A small servomotor's stator has a toothed inner ring and a yoke round it, which carries the flux from tooth to tooth and is also the motor's outer wall. This is one sheet of the yoke's 19.6 mm stack. Datum: motor axis, x and y square to the flats.

- Twelve teeth, one every 30° from the x axis, 4.4 mm wide, ending 26.3 mm from the axis. Their stack is 21.7 mm long and stands out of the yoke's at both ends. The yoke must grip their ends.
- Coil insulation ends flat, 25.67 mm from the axis at each tooth.
- M3 screws pass at (±17, ±26.7); 3 mm spring pins sit tight at (±26.8, 16).
- M5 cap screws with 8.5 mm heads, and their key, pass along the stack at (±24.75, ±24.75).
- Outside: 60 mm square at most.
- Flux alternates at up to 500 Hz.
- 1.12 million sheets a year.

Over a million sheets a year means a progressive die. 56 sheets in 19.6 mm make each 0.35 mm, and M270-35A keeps the iron loss low at 500 Hz.

The outline fills the 60 mm square, with hollow corners of 5 mm radius that pass the M5 heads. Each tooth's flux splits two ways, and the teeth's stack is 21.7 mm long against the yoke's 19.6 mm, so the yoke needs about 2.2 × 21.7 / 19.6 = 2.4 mm of iron. The narrowest places, at the hollows and the spring pins, have 3.4 mm.

Inside are twelve flats at 25.7 mm, just clear of the insulation. Each has a slot 4.5 mm wide, which leaves the tooth 0.05 mm a side. The slot ends at 26.29 mm, so a heated yoke shrinks on the tips with 0.01 mm of grip on the radius. Screw holes are 3.3 mm and pin holes 3 mm. A groove 0.3 mm deep in each hollow takes a laser seam, which joins the stack without standing out.

CAD program (FreeCAD, mm):

```python
"""Yoke sheet."""

import math
import FreeCAD as App
import Part
from FreeCAD import Vector

FRAME = 60
NOTCH_X, NOTCH_Y, NOTCH_R = 20, 19.5, 5  # hollow corners let a key reach the mounting screws
EDGE_R = 2
TIE_X = 17
TIE_Y = 26.7
TIE_HOLE = 3.3
WELD_X, WELD_R, WELD_DEPTH = 26, 3.5, 0.3  # a groove in each hollow of the core takes a laser seam
DOWEL_X = 26.8
DOWEL_Y = 16
DOWEL_D = 3
TIES = [(sx * TIE_X, sy * TIE_Y) for sx, sy in ((1, 1), (-1, 1), (-1, -1), (1, -1))]
DOWELS = [(DOWEL_X, DOWEL_Y), (-DOWEL_X, DOWEL_Y)]
SHEET_T = 0.35
SLOTS = 12
TOOTH_W = 4.4
YOKE_AT, TOOTH_END, TOOTH_PLAY, TOOTH_GRIP = 25.7, 26.3, 0.05, 0.01


def slope(angle, length):
    return length * math.tan(math.radians(angle))


def repeated(corners, count):
    """Corners (x, y, radius) of one sector, repeated round the axis."""
    turns = [math.radians(360 * k / count) for k in range(count)]
    return [(x * math.cos(t) - y * math.sin(t), x * math.sin(t) + y * math.cos(t), r) for t in turns for x, y, r in corners]


def quartered(corners):
    """Corners (x, y, radius) of the first quadrant, mirrored into the other three."""
    half = corners + [(-x, y, r) for x, y, r in reversed(corners)]
    return half + [(-x, -y, r) for x, y, r in half]


def rounded(corners):
    """A face through corners (x, y, radius)."""
    points = [Vector(x, y, 0) for x, y, _ in corners]
    arcs = []
    for i, (_, _, radius) in enumerate(corners):
        corner = points[i]
        back = (points[i - 1] - corner).normalize()
        ahead = (points[(i + 1) % len(points)] - corner).normalize()
        half = back.getAngle(ahead) / 2
        reach = radius / math.tan(half)
        middle = (back + ahead).normalize() * (radius / math.sin(half) - radius)
        arcs.append((corner + back * reach, corner + middle, corner + ahead * reach))
    edges = []
    for i, (start, middle, end) in enumerate(arcs):
        edges.append(Part.Arc(start, middle, end).toShape())
        edges.append(Part.LineSegment(end, arcs[(i + 1) % len(arcs)][0]).toShape())
    return Part.Face(Part.Wire(edges))


def frame_corners():
    side = FRAME / 2
    return quartered([(side, NOTCH_Y, EDGE_R), (NOTCH_X, NOTCH_Y, NOTCH_R), (NOTCH_X, side, EDGE_R)])


def frame_outline():
    return rounded(frame_corners())


KEY_HALF, KEY_END, YOKE_CORNER = TOOTH_W / 2 + TOOTH_PLAY, TOOTH_END - TOOTH_GRIP, (YOKE_AT, slope(180 / SLOTS, YOKE_AT), 1)
YOKE_BORE = repeated([(YOKE_AT, -KEY_HALF, 0.2), (KEY_END, -KEY_HALF, 0.2), (KEY_END, KEY_HALF, 0.2), (YOKE_AT, KEY_HALF, 0.2), YOKE_CORNER], SLOTS)
bore = rounded(YOKE_BORE)
thickness = SHEET_T

sheet = frame_outline().extrude(Vector(0, 0, thickness))
sheet = sheet.cut(bore.extrude(Vector(0, 0, thickness)))

weld_y = NOTCH_Y - WELD_DEPTH + WELD_R
welds = [(sx * WELD_X, sy * weld_y) for sx in (-1, 1) for sy in (-1, 1)]
for spots, radius in ((TIES, TIE_HOLE / 2), (DOWELS, DOWEL_D / 2), (welds, WELD_R)):
    for x, y in spots:
        sheet = sheet.cut(Part.makeCylinder(radius, thickness + 2, Vector(x, y, -1)))

result = sheet
Part.show(result)
```
